A 260 mm desktop humanoid needs its head: a faceted rhino with a horn, in one colour, 20 a year. It turns 60 degrees each way on a micro servo, so it should be light. Sizes run from the neck axis at the head's underside. The axis leans 22 degrees forward, and the eyes and nostrils are set level with the floor, not with the underside.

The neck plate under it is 22 mm wide and 2 mm thick, and runs from 11 mm in front to 25.8 mm behind. An upright lug at its rear has two 1.6 mm pilots, 5 mm either side of the middle and 7 mm up. The plate's 28 mm hub ends level with the underside. The body's collar lies 0.3 mm below, and the backpack's top edge stands 36 mm behind the axis. Two ears have tangs 6.8 × 3.3 mm and 6.5 mm long. Two 13.2 mm eyes have 6 mm pegs, 1.2 mm long.

Flat facets, a low mass and 20 a year suit a hollow PLA print with 1.2 mm walls, standing on its underside. It is 58 mm wide, 68 mm long and 40.5 mm high, and the horn rises to 60 mm. The farthest rear corner is 34 mm from the axis, so it turns clear of the backpack at 36 mm.

The floor has an opening 0.2 mm larger than the neck plate on each free side. The floor beside it rests on the hub's rim, and two screws pass through the back wall into the lug, where they don't show from the front.

A 1.2 mm wall is too thin to hold an ear, so each tang gets a socket with 1.6 mm walls inside the skull. The eyes need only a 6.2 mm hole through the cheek. Mouth and nostrils are cut into the faces. The horn is hollow for its lower 12 mm and ends in a small flat, because a sharp tip would print badly and break.

The model, in FreeCAD:

```python
"""Head."""

import math
import FreeCAD as App
import Part
from FreeCAD import Vector

NECK_TILT = 22
FIT = 0.2
WALL = 1.2
LEAD_IN = 0.4
CLEAR = 2.3
HEAD_H, HEAD_BACK = 40.5, 27
BROW, LIP, JAW, JOWL = (11, -26, HEAD_H), (6.4, -41, 26), (7.2, -41.2, 20.8), (11.6, -35, 14.3)
CHEEK, CHEEK_FOOT, JAW_BACK, CHIN = (26.5, 1.3, 25.3), (26.3, -5.8, 5.6), (26.8, -1.5, 0), (11.5, -18, 0)
TEMPLE, CROWN, CROWN_BACK, NAPE = (27.5, 11, 27.4), (12, 3, HEAD_H), (9.5, HEAD_BACK, HEAD_H), (29, 17.4, 0)
HORN_TIP, HORN_BACK, MOUTH_CORNER = (0, -12.5, 60.7), -6, (-34.8, 19.7)
NOSTRIL, EYE_AT = [(7, 5.4), (3, 2.3), (7.5, -0.2)], (27.6, 5.4)  # along the cheek and up, from the lip's corner
EYE_PEG_D = 6
EAR_ROOT, EAR_WAY, EAR_EDGE_WAY = (13.9, 16, 39.5), (5, 8.8, 19.5), (-0.28, 0.9, -0.36)
EAR_T = 3.3
EAR_TANG = (3.4, 6.5)
NECK_PLATE = (11, -11, 2)
HEAD_SCREW = (5, 7)
X, Y = Vector(1, 0, 0), Vector(0, 1, 0)


def on(origin, z, x, side=1):
    """A frame at origin with its z and x along the given ways; side = -1 gives it for the right ear or eye."""
    flip = lambda v: Vector(side * v[0], v[1], v[2])
    way = flip(z).normalize()
    across = flip(x)
    across = (across - way * across.dot(way)).normalize()
    return App.Placement(flip(origin), App.Rotation(across, way.cross(across), way, "ZXY"))


def block(x0, x1, y0, y1, z0, z1, at=App.Placement()):
    box = Part.makeBox(x1 - x0, y1 - y0, z1 - z0, Vector(x0, y0, z0))
    return box.transformed(at.toMatrix())


def outline(points):
    return Part.makePolygon([*points, points[0]])


def bore(at, d, depth):
    """A hole with a lead-in, from the frame's origin down its -z."""
    hole = Part.makeCylinder(d / 2, depth - LEAD_IN, Vector(0, 0, -depth))
    lead_in = Part.makeCone(d / 2, d / 2 + LEAD_IN, LEAD_IN, Vector(0, 0, -LEAD_IN))
    return hole.fuse(lead_in).transformed(at.toMatrix())


def facet(a, b, c, inside):
    """The plane through three corners, facing away from a point inside, as a point and a normal."""
    a, b, c = Vector(a), Vector(b), Vector(c)
    normal = (b - a).cross(c - a).normalize()
    return a, normal if normal.dot(a - Vector(inside)) > 0 else normal * -1


def band(a, b, inside):
    """The facet through two corners and their mirror images."""
    return facet(a, b, Vector(a) + X, inside)


def pair(plane):
    o, n = plane
    return [plane, (Vector(-o.x, o.y, o.z), Vector(-n.x, n.y, n.z))]


def faceted(box, planes, inset=0):
    """A block trimmed by facets, each moved inward by inset."""
    solid = block(*box)
    for origin, normal in planes:
        at = App.Placement(origin - normal * inset, App.Rotation(Vector(0, 0, 1), normal))
        solid = solid.cut(block(-200, 200, -200, 200, 0, 200, at))
    return solid


HEAD_SCREWS = [Vector(s * HEAD_SCREW[0], HEAD_BACK, HEAD_SCREW[1]) for s in (1, -1)]
SKULL = (0, 0, 20)
CHEEK_FACET = facet(LIP, BROW, CHEEK, SKULL)
CHEEK_OUT = CHEEK_FACET[1]
UPRIGHT = Vector(0, math.sin(math.radians(NECK_TILT)), math.cos(math.radians(NECK_TILT)))
CHEEK_WAY = UPRIGHT.cross(CHEEK_OUT).normalize()
cheek_spot = lambda along, up: Vector(LIP) + CHEEK_WAY * along + CHEEK_OUT.cross(CHEEK_WAY) * up
EYE = (cheek_spot(*EYE_AT), CHEEK_OUT, CHEEK_WAY)
EAR = (EAR_ROOT, EAR_WAY, EAR_EDGE_WAY)


def horn_section(z, inset, share):
    """The horn's section, a share of the way from its root to its blunt tip, less a wall."""
    w, front, back = (root + (tip - root) * share for root, tip in ((BROW[0], 0.6), (BROW[1], HORN_TIP[1] - 0.6), (HORN_BACK, HORN_TIP[1] + 0.6)))
    w, front, back = w - inset, front + inset, back - inset
    return outline([Vector(w, front, z), Vector(w, back, z), Vector(-w, back, z), Vector(-w, front, z)])


sides = [CHEEK_FACET, facet(JOWL, CHEEK_FOOT, JAW_BACK, SKULL), facet(CHEEK, CHEEK_FOOT, NAPE, SKULL), facet(TEMPLE, NAPE, CROWN_BACK, SKULL)]
shared = [band(BROW, LIP, SKULL), band(JAW, CHIN, SKULL), *[p for side in sides for p in pair(side)]]
skins = [shared + pair(facet(CHEEK, CROWN, corner, SKULL)) for corner in (BROW, TEMPLE)]  # snout and skull meet in a hollow crease
corner, (plate_w, plate_front, _) = Vector(0, *MOUTH_CORNER), NECK_PLATE
past = lambda p: corner + (Vector(0, p[1], p[2]) - corner) * 3

snout, skull = [faceted((-35, 35, MOUTH_CORNER[0] + 5, HEAD_BACK - WALL, WALL, HEAD_H - WALL), skin, WALL) for skin in skins]
hollow = snout.fuse(skull).removeSplitter()
horn = Part.makeLoft([horn_section(HEAD_H - WALL, 2.2, 0), horn_section(HORN_TIP[2] - 8, 2.2, 0.6)], True, True)
hollow = hollow.fuse(horn).removeSplitter()
for s in (1, -1):  # sockets for the ears
    hollow = hollow.cut(block(-EAR_TANG[0] - 1.8, EAR_TANG[0] + 1.8, -EAR_T / 2 - 1.8, EAR_T / 2 + 1.8, -EAR_TANG[1] - 1.5, 3, on(*EAR, s)))

snout, skull = [faceted((-35, 35, -50, HEAD_BACK, 0, HEAD_H), skin) for skin in skins]
head = snout.fuse(skull).removeSplitter()
horn = Part.makeLoft([horn_section(HEAD_H, 0, 0), horn_section(HORN_TIP[2] - 0.5, 0, 1)], True, True)
head = head.fuse(horn).removeSplitter()
head = head.cut(hollow)
mouth = Part.Face(outline([corner, past(LIP), past(JAW)]))
head = head.cut(mouth.translated(X * -20).extrude(X * 40))
head = head.cut(block(-plate_w - FIT, plate_w + FIT, plate_front - FIT, HEAD_BACK - WALL, 0, WALL + 1))
for s in (1, -1):
    nostril = [Vector(s * p.x, p.y, p.z) for p in (cheek_spot(*spot) for spot in NOSTRIL)]
    out = Vector(s * CHEEK_OUT.x, CHEEK_OUT.y, CHEEK_OUT.z)
    head = head.cut(Part.Face(outline(nostril)).translated(out * -1.6).extrude(out * 3.2))
    head = head.cut(bore(on(*EYE, s), EYE_PEG_D + FIT, WALL + 0.5))
    head = head.cut(block(-EAR_TANG[0] - FIT, EAR_TANG[0] + FIT, -EAR_T / 2 - FIT, EAR_T / 2 + FIT, -EAR_TANG[1], 8, on(*EAR, s)))
for seat in HEAD_SCREWS:
    head = head.cut(Part.makeCylinder(CLEAR / 2, WALL, seat - Y * WALL, Y))

result = head.removeSplitter()
Part.show(result)
```
